Pilots put a 150 g action camera on the front of their quadcopter's flat carbon top plate, on a mount of their own. Give that mount a seat that doesn't slip and doesn't scratch the plate. In flight it presses down with up to 11 N.

Take the plate's centreline and a point on it as datum, y rearward. Two flush screws, 6.8 mm across, lie at x ±9.5, y -25.5, and must stay reachable. The battery's front edge is at y 6.5. Between these the plate is at least 13 mm wide each side of the centreline. Sun, dust and damp; one per craft, 400 a year.

A mount needs grip and a little give, so I use 2 mm EPDM rubber, which bears sun and damp, glued to the plate. It is cut from sheet by laser; an outline this small needs no tool.

The front edge is at y -19. The flush screws' countersinks end at y -22.1, so a driver has 3 mm to spare and the pad never has to be lifted. It is 19 mm wide there, well inside the plate's edges. Behind y -14.5 the sides run together to a rounded point at about y -5, which leaves over 11 mm to the battery. Under 11 N a pad of this area is hardly squeezed. The corners have radii of 1.5 to 3 mm, because a sharp rubber corner is the first to lift.

The part in CadQuery (millimetres):

```python
"""Camera pad."""

import cadquery as cq

PAD_T = 2


def whole(half):
    """A symmetric outline from its +x half."""
    return half + [(-x, y) for x, y in half[::-1] if x]


CAMERA_PAD = [(9.5, -19), (9.5, -14.5), (0, -3.5)]

pad = (
    cq.Workplane("XY")
    .polyline(whole(CAMERA_PAD))
    .close()
    .extrude(PAD_T)
    .edges("|Z and (not <Y) and (not >Y)")
    .fillet(2)
    .edges("|Z and >Y")
    .fillet(3)
    .edges("|Z and <Y")
    .fillet(1.5)
)

result = pad
```
